In an optical encoder, an infrared LED shines through a turning glass disc. This part holds the LED square above the disc's track.

Datum: a flat metal pad, on the LED's axis; x points away from the shaft, and depths run from the pad toward the disc.

- Pad: two 2 mm holes at y ±6.2, the one at −6.2 tapped M2.
- LED: can 4.7 mm in diameter, its lens 4.4 mm beyond a 5.4 mm rim. It goes in from the pad's side. Two legs, 0.9 mm either side of the axis, point back at the pad.
- The LED's wires leave toward +x and turn down at x 4.4.
- Disc surface at 8.3 mm, at up to 4,500 rpm; the lens must be shielded but nothing may touch.
- The disc's hub reaches to x −4.5, from 7.1 mm down.
- Around 95 °C, no load but vibration. 20,000 a year.

What matters is that the LED stays square to the disc when hot. PBT with 30% glass keeps its shape at 95 °C, insulates the legs and moulds in one shot.

A flat foot, 17.2 x 7.2 x 1.6 mm, lies on the pad. A moulded peg enters one hole and a single M2 screw holds the other end, so the position is set without a second screw.

The barrel is 7.6 mm long and ends 0.7 mm above the disc. The LED's rim rests on a shoulder 2.9 mm down, so the lens ends at 7.3 mm, 0.3 mm inside the barrel and protected. The bore round the can has 0.06 to 0.11 mm of play on the radius, draft included, which limits tilt while the LED is bonded.

At its end the barrel has a radius of 3.35 mm, which clears the hub by 1.15 mm. A notch 3.4 mm wide and 2.6 mm deep, open toward +x, lets the wires out under the pad.

CAD program (CadQuery, mm):

```python
"""LED holder. Origin on the bracket's pad, on the LED's axis; +x points away from the shaft and +z away from the disc, so the brief's depths are negative here."""

import cadquery as cq

HOLDER = (17.2, 7.2, 1.6, 7.6)  # length, width, foot, barrel
HOLDER_HOLES = 6.2
HOLDER_NOTCH = (3.4, 2.6)
LED = (4.7, 5.4, 4.4)  # TO-46 with lens: can, rim, length
LED_SUNK = 2.9


def half_section(*points):
    """A section of (radius, height) points, to be revolved about Z."""
    return cq.Workplane("XZ").polyline(points).close()


def holder_body():
    """The LED holder's foot and barrel."""
    length, width, foot, barrel = HOLDER
    body = cq.Workplane("XY").slot2D(length, width, 90).extrude(-foot, taper=1)
    return body.union(
        cq.Workplane(
            obj=cq.Solid.makeCone(width / 2 - 0.25, width / 2 - 0.1, barrel, pnt=cq.Vector(0, 0, -barrel))
        )
    )


_, width, _, barrel = HOLDER
peg = cq.Workplane(obj=cq.Solid.makeCone(0.94, 0.88, 2, pnt=cq.Vector(0, HOLDER_HOLES, 0)))
bore = half_section(
    (0, 0),
    (LED[1] / 2 + 0.1, 0),
    (LED[1] / 2 + 0.06, -LED_SUNK),
    (LED[0] / 2 + 0.11, -LED_SUNK),
    (LED[0] / 2 + 0.06, -barrel),
    (0, -barrel),
).revolve(360, (0, 0, 0), (0, 1, 0))
notch = (
    cq.Workplane("XY")
    .moveTo(width / 2, 0)
    .rect(width, HOLDER_NOTCH[0])
    .extrude(-HOLDER_NOTCH[1], taper=2)
)

result = (
    holder_body()
    .union(peg)
    .cut(bore)
    .cut(notch)
    .pushPoints([(0, -HOLDER_HOLES)])
    .hole(2 * 1.1)
)
```
